The lower half of a toy quadcopter's slide-out battery is also the rear of its belly. Datum: floor z = 0, nose −y, mm.

- Fuselage to continue: half width 16.2 at z = 28, sides leaning in 5.5°, tail end y = 53.5, belly z = 7. Nothing may hang below z = 5.
- Contents: cell 25 × 40 × 7.5 on 0.5 tape; board 27.6 × 15.4 × 0.8, underside z = 18.05, centred at y = 3.
- Lid: rim z = 20.35, bosses down to z = 18.85, thread-forming screws 1.4 × 5 at (±11.8, −2.2) and (±9, 46.3). A rib on it reaches down to z = 11.05 in line with the front wall.
- The nose's rear wall, y = −7.2 to −6.2, has a lip with its top at z = 8.9. The pack must click behind it, hold, and let go to one thumb, but not when the aircraft is merely held.
- Cell reachable only with a tool.
- 200,000 a year.

The latch decides the material: ABS is springy enough to make it in one piece with the case. The case is injection moulded with 1.0 walls, 1.1 at the front.

A tab 8.4 wide and 1.5 thick is cut free from the floor by slots of 0.9. It runs forward from y = 7 and hooks 0.8 behind the lip. Lifting it that far strains its root by 1.0 to 1.4 %, with the thumb centred on the front or the middle pocket, which ABS stands for short presses. The lid's rib stops the hook after 0.95, which limits the bending.

The tab has three shallow pockets for the thumb. A bead round it stands 0.8 below the belly, 0.3 lower than the tab, so a hand round the aircraft presses the bead. A small bar near the tail gives grip for pulling.

Four posts take the lid's screws, and the front pair also carries the board. The mould's core reaches through the front wall to form the hook's top, which saves a slide.

The model, in build123d:

```python
"""Battery case."""

import math
from functools import cache
from build123d import *

CASE_WALL = 1
DRAFT, RIB_DRAFT = 0.7, 0.6
SEAM_Z = 28  # seam round the outside
PLAN = [(11.5, -56.1), (14.1, -53.5), (16.2, -19), (16.2, 45.6), (8.7, 53.5)]  # outline at the seam
BELLY_Z, BELLY_LEAN, BELLY_R = 7, 5.5, 2
JAW = [(-22, BELLY_Z), (-49.5, 25.7), (-54.5, 26.6), (-57, 29)]  # underside of the nose
SPLIT_Y = -6  # between chin and battery
PILOT_D = 1.1
BOSS_D, PILOT_L = 3, 4.2
CASE_Z = 20.35
LID_TOP = 23.95
TAB_X = 4.2
TAB_ROOT_Y = 7
TAB_SLOT = 0.9
TAB_T = 1.5
BEAD_W, BEAD_H = 1.3, 0.8  # round the tab, and higher than it, so that a holding finger does not free the pack
CATCH_Z, BARB_H, HOOK_TOP = 8.9, 0.8, 10.1  # the chin's lip, how deep the tab hooks behind it, and the tab's back
POCKET_YS, POCKET_W, POCKET_L, POCKET_DEPTH, GRIP_Y = (-3.8, -0.4, 3), 6.4, 2.2, 0.25, 43.3
LID_SCREWS = [(11.8, -2.2), (9, 46.3)]
USB_H = 5
BOARD_T = 0.8
CHARGE_Z = LID_TOP - 0.1 - USB_H - BOARD_T


def lean(height, degrees=DRAFT):
    return abs(height) * math.tan(math.radians(degrees))


def block(x0, x1, y0, y1, z0, z1):
    return Solid.make_box(x1 - x0, y1 - y0, z1 - z0, Plane((x0, y0, z0)))


def rib(x0, x1, y0, y1, root, tip, draft=DRAFT):
    """A drafted block that has these sizes at its tip and grows toward its root."""
    ends = [Wire.make_polygon([(x0 - g, y0 - g, z), (x1 + g, y0 - g, z), (x1 + g, y1 + g, z), (x0 - g, y1 + g, z)])
            for g, z in ((lean(tip - root, draft), root), (0, tip))]
    return planar_loft(*ends)


def planar_loft(a, b):
    """The solid between two polygons whose sides are parallel."""
    p, q = ([e.start_point() for e in w.order_edges()] for w in (a, b))
    sides = [Face(Wire.make_polygon([p[k - 1], p[k], q[k], q[k - 1]])) for k in range(len(p))]
    return Solid(Shell([Face(a), Face(b), *sides])).fix()


def post(x, y, root, tip, d, draft=DRAFT):
    """A drafted round boss or core pin, d across at its tip."""
    at = Plane((x, y, root), z_dir=(0, 0, 1 if tip > root else -1))
    return Solid.make_cone(d / 2 + lean(tip - root, draft), d / 2, abs(tip - root), at) if draft else Solid.make_cylinder(d / 2, abs(tip - root), at)


def across(profile, x0, x1):
    """A side view (y, z), drawn out from x0 to x1."""
    return Solid.extrude(Face(Wire.make_polygon([(x0, y, z) for y, z in profile])), (x1 - x0, 0, 0))


def both(*solids):
    return [*solids, *(s.mirror(Plane.YZ) for s in solids)]


def inset(points, by):
    """The corners of a convex anticlockwise outline, moved in."""
    ring = [Vector(*p) for p in points]
    normals = [Vector(a.Y - b.Y, b.X - a.X).normalized() for a, b in zip(ring, ring[1:] + ring[:1])]
    return [p + (m + n) * (by / (1 + m.dot(n))) for p, m, n in zip(ring, normals[-1:] + normals, normals)]


def hull(wall=0, top=SEAM_Z):
    """The fuselage's plan, drawn down from the seam with leaning sides."""
    outline = PLAN + [(-x, y) for x, y in PLAN[::-1]]
    level = lambda z: Wire.make_polygon([(p.X, p.Y, z) for p in inset(outline, wall + (SEAM_Z - z) * lean(1, BELLY_LEAN))])
    return planar_loft(level(BELLY_Z + wall), level(top))


@cache
def belly(wall=0, top=SEAM_Z):
    """The fuselage below the seam, from which chin and battery are cut."""
    with BuildPart() as body:
        add(hull(wall, top))
        (y0, z0), (y1, z1) = JAW[:2]
        split(bisect_by=Plane((0, y0, z0), z_dir=(0, z1 - z0, y0 - y1)).offset(wall))
        under = body.faces().filter_by(lambda f: f.normal_at().Z < -0.5)
        fillet([e for f in under for e in f.edges() if abs(e.center().X) > 12 or e.center().Y > 40], BELLY_R - wall)
    return body.part


def tab_notch():
    return rib(-TAB_X - TAB_SLOT, TAB_X + TAB_SLOT, SPLIT_Y - 5, SPLIT_Y + 1.6, CASE_Z + 1, BELLY_Z, 3)


def lid_screws():
    return [(s * x, y) for x, y in LID_SCREWS for s in (1, -1)]


@cache
def make_battery_case():
    """The rear belly. A tab in its floor, with three pockets for the thumb, hooks behind the chin's rear wall."""
    floor, front = BELLY_Z + CASE_WALL, SPLIT_Y + 0.1
    catch, face = SPLIT_Y - 1.45, floor - TAB_T  # the barb's square face, behind the chin's rear wall; the tab's underside
    tab = [(TAB_ROOT_Y + 0.5, face), (TAB_ROOT_Y + 0.5, floor), (front + 1.9, floor), (front + 1.3, floor + 0.5), (front + 1.2, HOOK_TOP),
           (catch - 1.9, HOOK_TOP), (catch - 1.9, CATCH_Z + 0.45), (catch - 0.4, CATCH_Z - BARB_H), (catch, CATCH_Z - BARB_H), (catch, CATCH_Z + 0.1),
           (front + 0.2, CATCH_Z + 0.1), (front + 0.3, face)]
    with BuildPart() as bead:
        with BuildSketch(Plane.XY.offset(BELLY_Z - BEAD_H)):
            RectangleRounded(2 * (TAB_X + TAB_SLOT + BEAD_W), 2 * (TAB_ROOT_Y + BEAD_W), 2.2)
        extrude(amount=BEAD_H + 0.1, taper=-25)
        split(bisect_by=Plane((0, front + 0.3, 0), z_dir=(0, 1, 0)))
    with BuildPart() as case:
        add(belly() & rib(-20, 20, front + lean(CASE_Z, RIB_DRAFT), 60, CASE_Z, 0, RIB_DRAFT))
        add(belly(CASE_WALL) & rib(-20, 20, front + CASE_WALL + 0.1 + lean(CASE_Z, RIB_DRAFT), 60, CASE_Z, 0, RIB_DRAFT), mode=Mode.SUBTRACT)
        add(bead.part)
        add([tab_notch(), block(-TAB_X - TAB_SLOT, TAB_X + TAB_SLOT, SPLIT_Y, TAB_ROOT_Y, BELLY_Z - 1, floor + 0.1)], mode=Mode.SUBTRACT)
        add(across(tab, -TAB_X, TAB_X))
        with BuildSketch(Plane.XY.offset(face)):
            with Locations(*[(0, y) for y in POCKET_YS]):
                RectangleRounded(POCKET_W, POCKET_L, 0.7)
        extrude(amount=POCKET_DEPTH, taper=15, mode=Mode.SUBTRACT)
        add(rib(-8, 8, GRIP_Y, GRIP_Y + 1, BELLY_Z + 0.1, BELLY_Z - 0.5, 25))  # grip bar
        add([post(x, y, floor - 0.3, CHARGE_Z if y < 0 else CHARGE_Z + BOARD_T, BOSS_D + 0.1, RIB_DRAFT) for x, y in lid_screws()])
        ties = both(rib(LID_SCREWS[0][0], 16, LID_SCREWS[0][1] - 0.5, LID_SCREWS[0][1] + 0.5, BELLY_Z, CHARGE_Z - 1, RIB_DRAFT))
        add([belly(CASE_WALL / 2) & t for t in ties])
        add([post(x, y, CASE_Z, CHARGE_Z - PILOT_L, PILOT_D, 0) for x, y in lid_screws()], mode=Mode.SUBTRACT)
    return case.part


result = make_battery_case()
```
